- Two of these carry a resting weight stack and soften its landing.
- Each stands round a 25 mm steel guide tube, on top of a frame tube 50 mm wide, whose corners are rounded to 4 mm. Datum: that frame tube's top face.
- The lowest weight's flat underside must rest 82 mm above it, because the stack's selector hangs down below the weights.
- Load: half of a 553 N stack, resting for days at a time, plus the bump when a user lets it down hard.
- It is dropped over the guide's top end at assembly and must slide down 1.9 m by itself.
- Damp garages are possible. 40,000 a year.

One piece of natural rubber can be both spacer and buffer, so I make the whole 82 mm height from it and don't add a steel stand.

The foot is 50 mm across, as wide as the frame tube. The tube's flat top is only 42 mm wide, so about a tenth of the foot hangs free over the rounded corners, which does no harm at this light load. The bore is 26 mm, which gives 1 mm of play on the guide, so the bumper drops down freely and the guide then keeps it upright. That leaves a wall of about 12 mm, thick enough not to fold.

The top edge is bevelled from 47 to 43 mm across. Round the guide's hole the weight then rests on roughly 800 mm², and 277 N gives 0.3 MPa, low for rubber under steady load.

The bumper is moulded 87 mm high, in 60 Shore A, because the resting stack squeezes it. Over its mean section of about 1280 mm² the load is 0.22 MPa, and this rubber, with a modulus of about 4 MPa, gives way by 5.4% or 4.7 mm. The weight then rests at about 82 mm. A bumper moulded 82 mm high would let it down to about 77.5 mm, which is 4.5 mm too low.

It is compression-moulded. The outside narrows toward the top and the bore widens slightly, so it comes off the core and out of the cavity without undercuts.

The model, in FreeCAD:

```python
"""Stack bumper."""

import FreeCAD as App
import Part
from FreeCAD import Vector

SQUARE = (50, 50, 2)
BAR = (25, 2)
HALF = SQUARE[0] / 2
PLATE = 3
PLAY = 0.5
BASE_Z = PLATE + HALF
DECK = BASE_Z + HALF
STACK_Z = 135  # the lowest weight's underside, at rest
SQUASH = 5  # extra free height, which the resting stack squeezes out of 60 Shore A rubber


def turned(profile):
    """A round piece from its half section (radius, z)."""
    points = [Vector(r, 0, z) for r, z in profile]
    face = Part.Face(Part.makePolygon(points + points[:1]))
    return face.revolve(Vector(0, 0, 0), Vector(0, 0, 1), 360)


high, bore = STACK_Z - DECK + SQUASH, BAR[0] / 2 + PLAY

result = turned([(bore, 0), (25, 0), (23.5, high - 2), (21.5, high), (bore + 0.8, high)])
Part.show(result)
```
